A vacuum valve unit rides on the side of a robot's forearm. Its foot is larger than the pad that the casting offers, so something has to carry it.

From the middle of the pad, x along the arm and y downward:
- the pad is flat, about 160 × 60 mm, with M8 threads at x = ±60 mm, y = 0;
- the valve unit weighs 1.4 kg and has a foot of 160 × 110 mm, 7 mm thick, centred at y = −72 mm;
- it is held by M5 screws at x = ±70 mm, y = −72 mm, put in from outside. Nothing can be reached from behind.

Allow 10 g in a crash, in any direction. The air is dusty, with splashes. The arm is made 1,000 times a year, with one valve unit each.

Everything lies in one plane, so a flat plate does the job: 5 mm mild steel, cut by laser, tumbled to break its edges and powder-coated.

Two 9 mm holes take the pad's M8 screws. The unit's foot starts 17 mm above them, so their heads stay clear and the plate can be fitted first. The M5 threads are cut in the plate itself, since nobody can hold a nut behind it, and 5 mm gives them six turns. They lie above the pad, so the screw ends have free air behind them.

In a crash the unit pulls with 1.4 × 9.81 × 10 = 137 N, 72 mm from the line of the pad's screws. The plate above that line weighs 1.03 kg and adds 101 N at 67.5 mm. Across 195 mm of plate, less the two holes, that is (9,890 + 6,820) / (177 × 5² / 6) = 23 MPa, a tenth of what mild steel yields at.

The plate measures 195 × 220 mm with 10 mm corners, and runs on 85 mm below the pad's middle.

The model, in OpenSCAD:

```openscad
// Valve plate.

$fn = 96;

eps = 0.1;

CLEAR_M8 = 9;
TAP_M5 = 5;

VALVE_PAD_SCREWS = [[-60, 0], [60, 0]];
VALVE_PLATE = [-95, 100, -135, 85];
VALVE_PLATE_T = 5;
VALVE_PLATE_R = 10;
VALVE_AT = [0, -72];
VALVE_SCREWS = [[-70, 0], [70, 0]];

module oblong(u0, u1, v0, v1, radius) {
    translate([u0, v0])
        offset(r = radius)
            translate([radius, radius])
                square([u1 - u0 - 2 * radius, v1 - v0 - 2 * radius]);
}

module through_hole(d) {
    translate([0, 0, -eps])
        cylinder(d = d, h = VALVE_PLATE_T + 2 * eps);
}

difference() {
    linear_extrude(VALVE_PLATE_T)
        oblong(VALVE_PLATE[0], VALVE_PLATE[1], VALVE_PLATE[2], VALVE_PLATE[3], VALVE_PLATE_R);

    for (at = VALVE_PAD_SCREWS)
        translate(at) through_hole(CLEAR_M8);

    for (at = VALVE_SCREWS)
        translate(VALVE_AT + at) through_hole(TAP_M5);
}
```
